- Carries torque from a push rod's crank to the hinge discs of a powered hand plate.
- Datum: the hinge axis, with x toward the fingers, y across and z up, hand plate level.
- Two steel discs, 3 thick, inner faces at y = ±52.5. Each has a notch 4.2 wide, centred on x = 0, from z = -34.5 up to -25.5 and open below.
- Two steel crank lugs, each 3 thick, at y = ±8.5 to ±11.5. Their front edges lie at x = -25, from z = -42 to -20. The crank pin sits at x = -35, z = -35.
- Fixed hinge brackets fill y = ±48 to ±51 within 20 mm of the axis, and at that height back to x = -44. A stop on each has its face at x = -3.5, down to z = -29, and should be met about 3° below level.
- Worst load: 8.3 N m about the axis, entering through the disc at +y alone, with 237 N at the crank pin.
- It swings 90° up from level, indoors. 300 a year.

The torque comes in at one disc, so one arm has to carry all of it in twist. Steel sheet, laser cut and bent, joins discs and lugs in one piece and can be welded to both.

The shape is a cross plate, 72 x 28, with an arm at each end. Each arm runs forward to x = 0 and then out to its disc, passing below the bracket with 3.5 mm to spare. The arms are 11 x 4 mm. At 8.3 N m that gives 8,300 / (0.263 x 11 x 16) = 179 MPa in shear, about 310 MPa equivalent. S355 holds this; S235 would yield.

The inner bend radius is 4, equal to the thickness, and 2 mm slots relieve the sheet beside each arm. The arm's end is stepped down to a 9 mm tenon, whose shoulder stands against the disc and sets the width for welding. The arm's rear face at x = -2 meets the stop at about 3°.

The part in CadQuery (millimetres):

```python
"""Yoke."""

import cadquery as cq

WIDTH = 102
BUSH_T = 1  # flange thickness
DISC_T = 3
SIDE_PLAY = 0.5
INDEX_Y = WIDTH / 2 + BUSH_T + SIDE_PLAY  # inner faces of the two discs, from the middle
YOKE_T, YOKE_BEND, YOKE_Z = 4, 4, -29
YOKE_X, YOKE_Y = -23, 34  # middle of the cross plate and of the arms
ARM_W = 11  # the arm at +y takes the whole torque; 9 x 5 would not bend so tightly
CROSS_H, CROSS_R = 28, 4
YOKE_RELIEF = 2  # bend relief
TENON_W = 9
ARM_LOW = YOKE_Z - ARM_W / 2

t = YOKE_T / 2
outer = YOKE_BEND + YOKE_T  # outer bend radius
bend = YOKE_BEND + t  # bend radius of the middle line
flat = YOKE_Y - bend  # where the arms leave the cross plate
notch = 2 * (YOKE_Y + t - flat)

cross = (
    cq.Workplane("YZ", origin=(YOKE_X, 0, YOKE_Z))
    .rect(2 * YOKE_Y + YOKE_T, CROSS_H)
    .extrude(YOKE_T / 2, both=True)
    .edges("|X")
    .fillet(CROSS_R)
    .rarray(2 * YOKE_Y + YOKE_T, 1, 2, 1)
    .rect(notch, ARM_W)
    .extrude(YOKE_T, both=True, combine="cut")
    .rarray(2 * YOKE_Y + YOKE_T, ARM_W + YOKE_RELIEF, 2, 2)
    .slot2D(notch + YOKE_RELIEF, YOKE_RELIEF)  # bend reliefs
    .extrude(YOKE_T, both=True, combine="cut")
)

arm = (
    cq.Workplane("XY", origin=(0, 0, YOKE_Z))
    .moveTo(t, INDEX_Y + DISC_T)
    .lineTo(t, YOKE_Y + bend)
    .radiusArc((-bend, YOKE_Y - t), outer)
    .lineTo(YOKE_X + bend, YOKE_Y - t)
    .radiusArc((YOKE_X + t, flat), -YOKE_BEND)
    .lineTo(YOKE_X - t, flat)
    .radiusArc((YOKE_X + bend, YOKE_Y + t), outer)
    .lineTo(-bend, YOKE_Y + t)
    .radiusArc((-t, YOKE_Y + bend), -YOKE_BEND)
    .lineTo(-t, INDEX_Y + DISC_T)
    .close()
    .extrude(ARM_W / 2, both=True)
)

# the discs stand against these shoulders
shoulders = (
    cq.Workplane("XY", origin=(0, 0, ARM_LOW + TENON_W))
    .pushPoints([(0, INDEX_Y + DISC_T / 2), (0, -INDEX_Y - DISC_T / 2)])
    .box(YOKE_T, DISC_T, ARM_W, centered=(True, True, False))
)

result = cross.union(arm).union(arm.mirror("XZ")).cut(shoulders)
```
